Three motor-driver boards for one side of a rover need a dust-tight housing. It stands on a shelf, with 94 mm of height below the next one and 505 mm between posts. It slides in sideways, so every plug and fuse must face outward.

Each board is 120 × 110 mm, with M3 fixings at the corners of a 110 × 100 mm rectangle, on 10 mm standoffs pressed into 4.2 mm holes. The outward side needs three 22 mm sockets, one of 27 and one of 16. They reach 18 mm inside, and their plugs are up to 33 mm across. Three 16 mm fuse holders reach 38 mm inside.

Screws come up through the shelf at the corners of a 380 × 100 mm rectangle, taking M5 clinch nuts. A flat lid frame, 20 mm wider than the housing all round, closes the top; its screws stick out 4 mm below. Four housings a year.

With all connections on one long wall, the boards stand in a row behind it. Three boards with 10 mm gaps take 380 mm, and a length of 420 leaves room at the ends. The depth of 146 is the board plus about 30 mm behind the wall for socket backs and wires.

The sockets sit 80 mm apart with fuses in the spaces between, all 50 mm above the floor. There the fuse holders reach over the boards' edges without touching them, and the largest plug passes 7.5 mm below the lid's screws. That sets the height of 78 mm, which leaves 16 for frame, lid and screw heads.

At four a year a folded box needs no tooling: 1.5 mm 5052-H32, laser-cut with all its holes, four walls bent up, and the corners welded shut against dust. The floor has twelve holes for standoffs and four for the clinch nuts.

CAD program (FreeCAD, mm):

```python
"""Driver box. Four screws hold it from under its shelf; without them it slides out to the side. Its fuses are changed from outside."""

import math

import FreeCAD as App
import Part
from FreeCAD import Vector

CLEAR = {3: 3.4, 4: 4.5, 5: 5.5, 6: 6.6, 8: 9, 10: 11, 16: 16.5, 20: 20.5, 22: 22.5, 27: 27.5}
SHEET = 1.5
CLINCH = {4: (5.4, 7.9), 5: (6.4, 8.7)}
STANDOFF_HOLE = 4.2
DRIVER_BOX = (420, 146, 78)
CONNECTORS = {
    "Feed": (27, 0, "4 pins 40 A"), "Wheel": (22, 0, "2 pins 25 A and 8 pins 5 A"), "Console": (22, 60, "7 pins 5 A"), "Charge": (22, 120, "2 pins 25 A"),
    "Supply": (16, 0, "4 pins 10 A"), "Bus": (16, 60, "6 pins 5 A"), "Stop": (16, 120, "4 pins 5 A")}
DRIVER_SOCKETS, DRIVER_SOCKET_Z, DRIVER_KINDS = (-160, -80, 0, 80, 160), 50, ("Wheel", "Feed", "Wheel", "Bus", "Wheel")
DRIVER_FUSES = (-120, 40, 120)
FUSE_HOLDER_D = 16
DRIVER_FEET = (380, 100)
DRIVER_BOARD, DRIVER_BOARDS_X, DRIVER_BOARD_Y = (120, 110), (-130, 0, 130), 14
BOARD_INSET = 5
BOARD_SPAN = 120
FLIP = App.Placement(Vector(0, 0, 0), App.Rotation(Vector(1, 0, 0), 180))


def pos(x, y, z):
    return App.Placement(Vector(x, y, z), App.Rotation())


def grid_of(size, x=0, y=0, z=0):
    """Places at the corners of a rectangle; at two only if it has no width."""
    return [pos(x + a, y + b, z) for a in sorted({-size[0] / 2, size[0] / 2}) for b in sorted({-size[1] / 2, size[1] / 2})]


def drill(shape, places, d, depth):
    """Holes that run down from each place."""
    hole = Part.makeCylinder(d / 2, depth, Vector(0, 0, -depth))
    return shape.cut([hole.transformed(at.toMatrix()) for at in places])


def flange(width, height, t, reach=0):
    """A wall bent up from the edge of a sheet that ends at x = 0; the inner radius is one thickness.

    Above the bend it is wider by `reach` at each end.
    """
    inner = t
    outer = inner + t
    y = -width / 2
    c = math.sqrt(0.5)
    profile = Part.Wire([
        Part.Arc(Vector(0, y, 0), Vector(outer * c, y, outer - outer * c), Vector(outer, y, outer)).toShape(),
        Part.LineSegment(Vector(outer, y, outer), Vector(inner, y, outer)).toShape(),
        Part.Arc(Vector(inner, y, outer), Vector(inner * c, y, outer - inner * c), Vector(0, y, t)).toShape(),
        Part.LineSegment(Vector(0, y, t), Vector(0, y, 0)).toShape()])
    bend = Part.Face(profile).extrude(Vector(0, width, 0))
    wall = Part.makeBox(t, width + 2 * reach, height - outer, Vector(inner, y - reach, outer))
    return bend.fuse(wall)


def edges_of(length, width, t):
    """Where the bends of a tray begin: rear, far, front and near edge."""
    return [App.Placement(Vector(0, 0, 0), App.Rotation(Vector(0, 0, 1), 90 * k)) * pos((width if k % 2 else length) / 2 - 2 * t, 0, 0)
            for k in range(4)]


def pan(size):
    """An open box whose walls meet corner to corner. Corners and bend reliefs are welded shut; the beads aren't drawn"""
    length, width, depth = size
    floor = Part.makeBox(length - 4 * SHEET, width - 4 * SHEET, SHEET, Vector(2 * SHEET - length / 2, 2 * SHEET - width / 2, 0))
    walls = []
    for k, edge in enumerate(edges_of(length, width, SHEET)):
        wall = flange((length if k % 2 else width) - 4 * SHEET, depth, SHEET, reach=SHEET - 0.2)
        walls.append(wall.transformed(edge.toMatrix()))
    return floor.multiFuse(walls).removeSplitter()


def board_holes(size, x=0, y=0, z=0):
    """One at each corner; a long board has two more, between them."""
    length, width = size[0] - 2 * BOARD_INSET, size[1] - 2 * BOARD_INSET
    return [*grid_of((length, width), x, y, z), *[pos(x, y + side * width / 2, z) for side in (-1, 1) if length > BOARD_SPAN]]


def on_driver(x):
    return App.Placement(Vector(x, -DRIVER_BOX[1] / 2, DRIVER_SOCKET_Z), App.Rotation(Vector(1, 0, 0), 90))


def socket_holes(sockets):
    for kind, at in sockets:
        yield [at], CLEAR[CONNECTORS[kind][0]], SHEET


DRIVER_SOCKET_PLACES = list(zip(DRIVER_KINDS, map(on_driver, DRIVER_SOCKETS)))
DRIVER_FUSE_PLACES = [on_driver(x) for x in DRIVER_FUSES]
DRIVER_STANDOFFS = [at for x in DRIVER_BOARDS_X for at in board_holes(DRIVER_BOARD, x, DRIVER_BOARD_Y)]

box = pan(DRIVER_BOX)
for holes in socket_holes(DRIVER_SOCKET_PLACES):
    box = drill(box, *holes)
box = drill(box, DRIVER_FUSE_PLACES, CLEAR[FUSE_HOLDER_D], SHEET)
box = drill(box, [at * FLIP for at in DRIVER_STANDOFFS], STANDOFF_HOLE, SHEET)
box = drill(box, grid_of(DRIVER_FEET, z=SHEET), CLINCH[5][0], SHEET)

result = box
Part.show(result)
```
